A closed gripper must come off a robot arm without being taken apart, and this piece is its base. Distances z run outward from the tool flange. A coupling fixed there is 67.96 mm across, from z = 3 to 11, and has M3 threads in its side at z = 7.5, at 20, 110, 200 and 290°. Out of its top stand four M6 heads, 10 mm across, to z = 13.5 on a 50 mm circle at 45° and every 90° from there, and a 6 mm dowel at 90° to z = 13. A 3 mm plate, 75 mm across, lies under the coupling. The gripper's motor has its face at z = 22, a 9.96 mm pilot 1.5 mm long and two M3 threads on 22 mm at 0 and 180°. Two housing halves close from ±y above z = 14, each with two M3 screws at x = ±7, z = 18.5. The gripper and its load bend the joint with 6 N m when shaken. Yearly need: 1,000.

The base is a shallow cup that slips over the coupling, with a boss on top for motor and housing. It is turned from 6061-T6, milled, drilled and anodised black.

The skirt is 75 mm outside and 68 mm inside, and ends 0.2 mm above the plate so that the cup rests on the coupling. Four countersunk M3 screws go in from the side, where a closed gripper leaves them in reach. Across 68 mm, 6 N m puts about 90 N on a screw.

The 3 mm floor has 10.5 mm holes to clear the M6 heads, and a 6 mm hole in which the dowel sets the angle.

The boss is 38 mm wide with flats 30 mm apart. The housing halves seat on these, with M3 threads 7 mm deep. A 10 mm recess centres the motor. Its screws come from below, with heads sunk 3.5 mm into the floor, clear of the coupling.

The model, in CadQuery:

```python
"""Gripper adapter."""

import math

import cadquery as cq

LEAD = 0.5
CLEAR, M6_POCKET = {2.5: 2.9, 3: 3.4, 4: 4.5, 5: 5.5, 6: 6.6}, 10.5  # clearance holes, and room for an M6 head
SINK_D, SUNK = 6.8, 0.2  # countersink for ISO 10642 M3, and how far a head lies under the skirt's surface
WRIST_D = 75
ISO_PCD = 50
ISO_BOLTS = (45, 135, 225, 315)
PORT_ANGLE = 90
BRACKET_T = 3
MOUNT_D = 68
MOUNT_TOP = 11
MOUNT_SCREWS = (20, 110, 200, 290)
MOUNT_SCREW_Z = 7.5
ADAPTER_TOP, BOSS_D, BOSS_TOP, BOSS_FLAT, BOSS_SCREWS = 14, 38, 22, 15, ((7, 18.5), (-7, 18.5))
GRIP_MOTOR_PILOT = 10
GRIP_MOTOR_PCD = 22
GRIP_MOTOR_SEAT = 14.5
THREAD_L = 7


def radial(angle, r, z):
    """A workplane on a barrel's surface, its z pointing outward."""
    x, y = math.cos(math.radians(angle)), math.sin(math.radians(angle))
    return cq.Workplane(cq.Plane(origin=(r * x, r * y, z), xDir=(0, 0, -1), normal=(x, y, 0)))


def circle(pcd, angles):
    return [(pcd / 2 * math.cos(math.radians(a)), pcd / 2 * math.sin(math.radians(a))) for a in angles]


def level(z):
    return cq.Workplane("XY", origin=(0, 0, z))


SKIRT_BOTTOM = BRACKET_T + 0.2

adapter = (
    cq.Workplane("XZ")
    .polyline([
        (0, MOUNT_TOP),
        (MOUNT_D / 2, MOUNT_TOP),
        (MOUNT_D / 2, SKIRT_BOTTOM + LEAD),
        (MOUNT_D / 2 + LEAD, SKIRT_BOTTOM),
        (WRIST_D / 2 - 0.3, SKIRT_BOTTOM),
        (WRIST_D / 2, SKIRT_BOTTOM + 0.3),
        (WRIST_D / 2, ADAPTER_TOP - 1),
        (WRIST_D / 2 - 1, ADAPTER_TOP),
        (BOSS_D / 2, ADAPTER_TOP),
        (BOSS_D / 2, BOSS_TOP - LEAD),
        (BOSS_D / 2 - LEAD, BOSS_TOP),
        (GRIP_MOTOR_PILOT / 2, BOSS_TOP),
        (GRIP_MOTOR_PILOT / 2, BOSS_TOP - 2),
        (0, BOSS_TOP - 2),
    ])
    .close()
    .revolve(360, (0, 0, 0), (0, 1, 0))
)

for side in (1, -1):
    adapter = adapter.cut(
        level(ADAPTER_TOP).center(0, side * (BOSS_FLAT + 5)).rect(BOSS_D, 10).extrude(10)
    )

adapter = (
    adapter.copyWorkplane(level(ADAPTER_TOP))
    .pushPoints(circle(ISO_PCD, ISO_BOLTS))
    .hole(M6_POCKET, ADAPTER_TOP - MOUNT_TOP)
    .copyWorkplane(level(ADAPTER_TOP))
    .pushPoints(circle(ISO_PCD, [PORT_ANGLE]))
    .hole(6, ADAPTER_TOP - MOUNT_TOP)  # the coupling's dowel clocks it
)

# For ISO 10642 M3 screws, through the skirt's wall
for angle in MOUNT_SCREWS:
    adapter = (
        adapter.copyWorkplane(radial(angle, WRIST_D / 2 + 1, MOUNT_SCREW_Z))
        .pushPoints([(0, 0)])
        .cskHole(CLEAR[3], SINK_D + 2 * (SUNK + 1), 90, depth=7)
    )

boss_threads = (
    cq.Workplane("XZ", origin=(0, BOSS_FLAT, 0))
    .pushPoints(BOSS_SCREWS)
    .circle(3 / 2)
    .extrude(THREAD_L)
)
adapter = adapter.cut(boss_threads).cut(boss_threads.mirror("XZ"))

adapter = (
    adapter.copyWorkplane(level(BOSS_TOP))
    .pushPoints(circle(GRIP_MOTOR_PCD, (0, 180)))
    .hole(CLEAR[3], BOSS_TOP)
    .copyWorkplane(level(GRIP_MOTOR_SEAT))
    .pushPoints(circle(GRIP_MOTOR_PCD, (0, 180)))
    .hole(6, BOSS_TOP)
)

result = adapter
```
